Forty-eight thousand of these small parts are needed a year, 24 for each robot arm. The arm's servo cases have a round seat at every corner, 4.6 mm across and 3 mm deep from the case's face, with an M2.5 thread at the bottom. Where a bracket is bolted on, the screw crosses this empty seat. Some brackets are only 1.5 mm thick, with countersunk heads 4.7 mm across, so the sheet right under the head has nothing behind it. The part fills the seat level with the case's face and backs up the bracket. It is put in by hand well before the bracket and must not fall out when the servo is turned over.

The job is to fill a hole under a screw and stay put until the screw arrives. A moulded ring does both at this quantity, in PA6-GF30, which is stiff enough to back up the sheet.

The ring is exactly 3 mm high, so it ends level with the case. The bore is 2.7 mm, clear of the M2.5 screw. The body is 4.4 mm across and drops into the 4.6 mm seat.

Six small ribs round the outside reach 4.69 mm across, 0.09 mm more than the seat, and are crushed on the way in. Ribs hold with a light push, where a full ring of the same oversize would need a press and closer tolerances. Both ends are chamfered, so the ring starts easily and can go in either way up.

The model, in build123d:

```python
"""Spacer ring."""

from build123d import *

M25_CLEAR = 2.7
LEAD_IN = 0.3
SEAT_D, SEAT_DEPTH = 4.6, 3
SPACER_D, SPACER_RIB_D, SPACER_GRIP = 4.4, 1, 0.09

with BuildPart() as spacer:
    with BuildSketch(Plane.XY.offset(-SEAT_DEPTH)):
        Circle(SPACER_D / 2)
        # Crush ribs keep the ring in the servo's corner seat until its screw comes
        with PolarLocations((SEAT_D + SPACER_GRIP - SPACER_RIB_D) / 2, 6, start_angle=30):
            Circle(SPACER_RIB_D / 2)
    extrude(amount=SEAT_DEPTH)
    rim, land = SPACER_D / 2 - LEAD_IN, 2 * LEAD_IN
    with BuildSketch(Plane.XZ):
        Polygon((M25_CLEAR / 2, -SEAT_DEPTH), (rim, -SEAT_DEPTH), (rim + land, land - SEAT_DEPTH), (rim + land, -land), (rim, 0), (M25_CLEAR / 2, 0), align=None)
    revolve(axis=Axis.Z, mode=Mode.INTERSECT)

result = spacer.part
```
